On each crank of the reducer a gear sits some way above a taper bearing. A distance piece has to keep them apart and turn with the crank.

Take the bearing cone's end face as zero: it is 38 mm across, and the roller cage around it starts at 43.7 mm. The gear's lower face is at 33 mm. Its spline opens to 28.3 mm, so it can only rest outside that. The shaft is 30.015 mm in diameter up to 15 mm, then narrower. A fixed circlip around the shaft reaches in to about 50 mm diameter.

The gear has straight teeth and gives no steady thrust. The piece must slide off by hand when the gear is changed. It runs in grease at 870 r/min. Each reducer has three, so 1,200 a year.

With no steady thrust to carry, a plain tube is enough. C45 tube is turned, bored, parted off and faced to 33 mm; the length is the only size that places the gear.

The 30.1 mm bore leaves 0.085 mm on the shaft's diameter, so the sleeve slides off by hand yet stays centred over the lower 15 mm. The outside is 38 mm, the same as the cone's end face. This keeps it 2.9 mm clear of the roller cage and 6 mm clear of the fixed circlip.

The wall is just under 4 mm and gives the gear a flat ring to rest on outside its spline. Chamfers of 0.5 mm at all four edges help it on to the shaft and keep burrs off the two faces.

CAD program (CadQuery, mm):

```python
"""Planet sleeve."""

import cadquery as cq

BREAK = 0.5  # lead-in chamfer of small bores and pieces
MAIN_INNER_W = 36
RIM_H = 18  # the carrier's rim, under the lower main bearing
ROOM_H = 43  # the room of the two discs
ROOM_Z0 = RIM_H + MAIN_INNER_W
ROOM_Z1 = ROOM_Z0 + ROOM_H
FLANGE_H = 54
FLANGE_Z1 = ROOM_Z1 + FLANGE_H
TAPER_BORE = 30
TAPER_CONE_W = 20
WASHER_T = 2.5
CONE_HIGH_Z = ROOM_Z1 + WASHER_T
PLANET_Z = FLANGE_Z1 + 1.5
SLEEVE_D = 38
SLEEVE_PLAY = 0.1
SLEEVE_Z = CONE_HIGH_Z + TAPER_CONE_W
SLEEVE_H = PLANET_Z - SLEEVE_Z

bore = TAPER_BORE + SLEEVE_PLAY
sleeve = (
    cq.Workplane("XY")
    .circle(SLEEVE_D / 2)
    .circle(bore / 2)
    .extrude(SLEEVE_H)
    .edges("%CIRCLE")
    .chamfer(BREAK)
)

result = sleeve
```
